Please design the skin for the front and both sides of a robot's housing, 150 a year, for a cleanroom. It carries no load.

Datum: centre of the floor plate's top face, x across, y to the rear, z up. The skin stands on that plate, which is 350 mm wide. Inside are a top plate of 345.6 x 265.6 mm with 5.8 mm corners, at z = 496 to 506, two rear posts whose back faces lie at y = 133, and one front post, at x = -157, whose front face lies at y = -133. A lid of 350 x 270 mm with 8 mm corners covers everything from z = 506.

The rear posts have M4 threads at x = ±157. Those at z = 335 are yours. Those at 25, 85, 125, 300 and 475 hold a connector panel and a rear cover, which lie on your part's outer rear face at y = 135. Up to z = 105 the panel's middle, 289 mm wide, reaches in to y = 132.

Washers of the front hold-down bolts begin at y = -137.5. With those bolts out, the skin must come off forwards while lid and arm stay on.

One sheet of 2 mm aluminium 5052 wraps the front and both sides. It has four bends of 8 mm outside radius, which match the lid's corners. The laser and the press brake need no special tooling, and there are no seams at the front.

The rear stays open between two 30 mm returns. These lie on the posts and give the panel and rear cover a flat seat. Each has six 4.5 mm holes, one for the skin's own screw and five that the other covers' screws pass through.

To come off forwards, the 290 mm opening must pass the 345.6 mm top plate, so each side springs out by 28 mm. As a 270 mm cantilever that is 3 x 70,000 x 1 x 28 ÷ 270² = 81 MPa, well within what this sheet springs back from.

The height is 505.8 mm, which leaves 0.2 mm under the lid. The top plate has 0.2 mm a side, so it keeps the upper edge straight.

CAD program (build123d, mm):

```python
"""Side cover."""

from typing import NamedTuple
from build123d import *

BOX_W, BOX_D, BOX_H, BOX_R = 350, 270, 528, 8
FLOOR_T = 20
SHEET, COVER_RETURN = 2, 30  # covers; the side cover's returns at the rear
TOP_T, TOP_PLAY = 10, 0.2  # plate under the top cover
TOP_Z = BOX_H - SHEET - TOP_T
FRAME_H = TOP_Z - FLOOR_T
POST_X = 157
PANEL_LEVELS, REAR_LEVELS, CLIP_LEVELS = (25, 85), (125, 300, 475), (200, 335)  # holes up a post
COVER_OWN_LEVEL = CLIP_LEVELS[1]
PITCH = {2.5: 0.45, 3: 0.5, 4: 0.7, 5: 0.8, 6: 1}
CLEARANCE = {2.5: 2.9, 3: 3.4, 4: 4.5, 5: 5.5, 6: 6.6}
CAP_HEAD = {2.5: (4.5, 2), 3: (5.5, 2.5), 4: (7, 3), 5: (8.5, 4), 6: (10, 5)}  # diameter, key
FRONT = (0, -1, 0)


class Holes(NamedTuple):
    """Like holes: their mouths, the way that the tool goes, size and depth; head is the mouth's counterbore (diameter, depth) or countersink (diameter, 0)."""
    at: list
    way: tuple
    d: float
    depth: float
    kind: str = "drill"
    through: bool = True
    head: tuple = ()

    @property
    def core(self):
        """Diameter and depth of the drilled hole, before tap or reamer."""
        if self.kind == "tap":
            return round(self.d - PITCH[self.d], 2), self.depth + (0 if self.through else 2 * PITCH[self.d])
        if self.kind == "ream":
            return round(self.d - 0.2, 1), self.depth + (0 if self.through else 0.6)
        return self.d, self.depth


def cleared(m, depth, at, way, bored=0):
    return Holes(at, way, CLEARANCE[m], depth, head=(CAP_HEAD[m][0] + 1, bored) if bored else ())


def mouths(holes, down=0):
    """A place at each hole, z pointing out of it."""
    return [Plane(Vector(p) + Vector(holes.way) * down, z_dir=-Vector(holes.way)).location for p in holes.at]


def drill(*groups):
    """Cuts holes into the part that is being built."""
    for holes in groups:
        r, depth = holes.d / 2, holes.depth
        profile = [(0, 0.5), (r, 0.5), (r, -depth), (0, -depth)]
        if holes.kind in ("tap", "ream") and not holes.through:
            core, deep = holes.core
            profile[3:] = [(core / 2, -depth), (core / 2, -deep), (0, -deep)]
        if holes.head:
            wide, deep = holes.head[0] / 2, holes.head[1]
            profile[1:2] = [(wide, 0.5), (wide, -deep), (r, -deep or r - wide)]
        tool = Solid.revolve(Face(Wire.make_polygon([(x, 0, z) for x, z in profile])), 360, Axis.Z)
        add([tool.moved(place) for place in mouths(holes)], mode=Mode.SUBTRACT)


SIDE_COVER_H = FRAME_H + TOP_T - TOP_PLAY
COVER_LEVELS = (*PANEL_LEVELS, *REAR_LEVELS, COVER_OWN_LEVEL)

with BuildPart() as cover:
    with BuildSketch():
        RectangleRounded(BOX_W, BOX_D, BOX_R)
        RectangleRounded(BOX_W - 2 * SHEET, BOX_D - 2 * SHEET, BOX_R - SHEET, mode=Mode.SUBTRACT)
        with Locations((0, BOX_D / 2)):  # open at the rear, so that it springs off to the front for service
            Rectangle(BOX_W - 2 * COVER_RETURN, 4 * SHEET, mode=Mode.SUBTRACT)
    extrude(amount=SIDE_COVER_H)
    drill(cleared(4, SHEET, [(x, BOX_D / 2, z) for x in (POST_X, -POST_X) for z in COVER_LEVELS], FRONT))

result = cover.part
```
